This part connects the wearer's socket to a sprung prosthetic foot and guides its shock travel. Heights in mm from the dome's lower edge, up positive.

Above: a receiver with four M8 set screws grips a four-sided pyramid, flats at 15 degrees, 13.3 across at the neck, from 9.5 to 20.8, on a dome of R24.5.

Below: two greased bushes of 22.03 bore, 15 long, are centred at -31.3 and -76.5. The part slides 15 down through them and turns. A bonded collar with a square socket, 32 across and 2.7 deep, sits under the dome and passes on 50 N m. At rest a stop washer of 22.5 bore bears at -86.8. A spring 14 in diameter, swelling to 16.2, must run inside up to about 0; its 17.5 piston enters from below.

Bending is 193 N m at each step, for two million steps, and 520 N m once. Sweat and rain. 1,500 a year.

The bending moment and the spring inside compete for the same 22 mm. The journal is 21.96 mm with a 17.5 mm bore, which clears the swollen spring. Its section modulus is 620 mm³, so 193 N m gives 311 MPa and 520 N m gives 838 MPa. That calls for hardened steel: stainless 420 at 46 HRC yields at about 1,200 MPa and resists sweat.

Pyramid, dome and shaft are one piece, with no joint at the most loaded place. It is turned from both ends, the flats are milled, and after hardening the journal is ground together with its 2.5 mm root radius. That root is the weak spot and has to be proved in fatigue.

The lowest 39 mm of the bore open to 18.5 mm for the piston. A groove 2 mm from the end takes a retaining ring against the stop washer.

Under the dome, a square hub, 31.8 mm across and 2.5 mm deep, carries the twist into the collar. Four shallow flutes run down the dome's diagonals.

The model, in CadQuery:

```python
"""Pyramid shaft. Z points up, and the dome's lower edge, from which the brief counts its heights, is at z = 201."""

from math import radians, sqrt, tan
import cadquery as cq

DOME_Z = 201
TOP_Z = 221.8
SHAFT_D, SHAFT_PLAY = 22, 0.04
SHAFT_END_Z, SHAFT_ROOT_R = 111, 2.5
SHAFT_BORE, SHAFT_BORE_L, DRILL_POINT = 17.5, 92, 118  # hollow up into the dome
SHAFT_MOUTH, SHAFT_MOUTH_L = 18.5, 39  # wider where the moment is small
LEAD_IN = 0.5
POINT_SLOPE = tan(radians(90 - DRILL_POINT / 2))
BORE_TIP_Z = SHAFT_END_Z + SHAFT_BORE_L + POINT_SLOPE * SHAFT_BORE / 2
CLIP_MARGIN = 2
CLIP_GROOVE_D = 21
CLIP_GROOVE_W = 1.3
CLIP_Z = SHAFT_END_Z + CLIP_MARGIN
HUB_D = 37
HUB_FLATS = 32
HUB_L = 2.5
HUB_PLAY = 0.2
DOME_R, DOME_BASE_R, DOME_RIM_R = 24.5, 21.5, 21.2
PYRAMID_EDGE_R = 2.5
FLAT_ANGLE, NECK_FLATS, NECK_D = 15, 13.3, 17.3
LAND_Z, ROOT_R = 210.5, 3.1
FLUTE_D, FLUTE_DEPTH, FLUTE_SPAN = 4, 0.8, (30, 56)
DOME_CENTRE_Z = DOME_Z - sqrt(DOME_R ** 2 - DOME_BASE_R ** 2)


def neck_side(half, top_z):
    """A flank of the pyramid, half from the axis at its neck: from the sharp root on the land up to top_z."""
    slope = radians(FLAT_ANGLE)
    root = half + ROOT_R - ROOT_R * tan(radians(45) + slope / 2)
    return [(root, LAND_Z), (root + (top_z - LAND_Z) * tan(slope), top_z)]


def ring_at(radius, z):
    """Selects the circular edges at height z that are no wider than radius."""
    return cq.selectors.BoxSelector(
        (-radius - 0.1, -radius - 0.1, z - 0.1), (radius + 0.1, radius + 0.1, z + 0.1), boundingbox=True
    )


journal_r, hub_z, step_z = (SHAFT_D - SHAFT_PLAY) / 2, DOME_Z - HUB_L, SHAFT_END_Z + SHAFT_MOUTH_L
rim = (DOME_RIM_R, DOME_CENTRE_Z + sqrt(DOME_R ** 2 - DOME_RIM_R ** 2))
dome_middle = (DOME_R * sqrt(0.5), DOME_CENTRE_Z + DOME_R * sqrt(0.5))
dome_top = (sqrt(DOME_R ** 2 - (LAND_Z - DOME_CENTRE_Z) ** 2), LAND_Z)
neck_root, neck_top = neck_side(NECK_D / 2, TOP_Z)
shaft = (
    cq.Workplane("XZ")
    .polyline([
        (0, TOP_Z),
        (0, BORE_TIP_Z),
        (SHAFT_BORE / 2, SHAFT_END_Z + SHAFT_BORE_L),
        (SHAFT_BORE / 2, step_z + POINT_SLOPE * (SHAFT_MOUTH - SHAFT_BORE) / 2),
        (SHAFT_MOUTH / 2, step_z),
        (SHAFT_MOUTH / 2, SHAFT_END_Z + LEAD_IN),
        (SHAFT_MOUTH / 2 + LEAD_IN, SHAFT_END_Z),
        (journal_r - LEAD_IN, SHAFT_END_Z),
        (journal_r, SHAFT_END_Z + 2 * LEAD_IN),
        (journal_r, CLIP_Z),
        (CLIP_GROOVE_D / 2, CLIP_Z),
        (CLIP_GROOVE_D / 2, CLIP_Z + CLIP_GROOVE_W),
        (journal_r, CLIP_Z + CLIP_GROOVE_W),
        (journal_r, hub_z),
        (HUB_D / 2 - LEAD_IN, hub_z),
        (HUB_D / 2, hub_z + LEAD_IN),
        (HUB_D / 2, DOME_Z),
        (DOME_RIM_R, DOME_Z),
        rim,
    ])
    .threePointArc(dome_middle, dome_top)
    .lineTo(*neck_root)
    .lineTo(*neck_top)
    .close()
    .revolve(360, (0, 0), (0, 1))
)
shaft = shaft.edges(ring_at(journal_r, hub_z)).fillet(SHAFT_ROOT_R)
shaft = shaft.edges(ring_at(neck_root[0], LAND_Z)).fillet(ROOT_R)
shaft = shaft.edges(ring_at(neck_top[0], TOP_Z)).fillet(PYRAMID_EDGE_R)

# Four pyramid flats, and under them the four flats of the hub
pyramid_flat = (
    cq.Workplane("XZ")
    .polyline([(DOME_R, LAND_Z), *neck_side(NECK_FLATS / 2, TOP_Z + 1), (DOME_R, TOP_Z + 1)])
    .close()
    .extrude(DOME_R, both=True)
    .edges("<X")
    .fillet(ROOT_R)
)
hub_flat = cq.Workplane("XY").box(HUB_D, 2 * DOME_R, HUB_L + 1, centered=(False, True, False)).translate(
    ((HUB_FLATS - HUB_PLAY) / 2, 0, DOME_Z - HUB_L - 1)
)
for k in range(4):
    shaft = shaft.cut(pyramid_flat.rotate((0, 0, 0), (0, 0, 1), 90 * k))
    shaft = shaft.cut(hub_flat.rotate((0, 0, 0), (0, 0, 1), 90 * k))

# Flutes down the dome, on the diagonals
spine_r = DOME_R + FLUTE_D / 2 - FLUTE_DEPTH
flute_arc = FLUTE_SPAN[1] - FLUTE_SPAN[0]
flute_start = cq.Workplane("YZ", origin=(0, 0, spine_r))
upper_end = flute_start.sphere(FLUTE_D / 2, direct=(0, 0, -1), angle1=0, combine=False)
lower_end = flute_start.sphere(FLUTE_D / 2, angle1=0, combine=False).rotate((0, 0, 0), (0, 1, 0), flute_arc)
flute = (
    cq.Workplane("YZ", origin=(0, 0, spine_r))
    .circle(FLUTE_D / 2)
    .revolve(flute_arc, (0, -spine_r), (1, -spine_r))
    .union(upper_end)
    .union(lower_end)
    .rotate((0, 0, 0), (0, 1, 0), FLUTE_SPAN[0])
    .translate((0, 0, DOME_CENTRE_Z))
)
for k in range(4):
    shaft = shaft.cut(flute.rotate((0, 0, 0), (0, 0, 1), 45 + 90 * k))

result = shaft
```
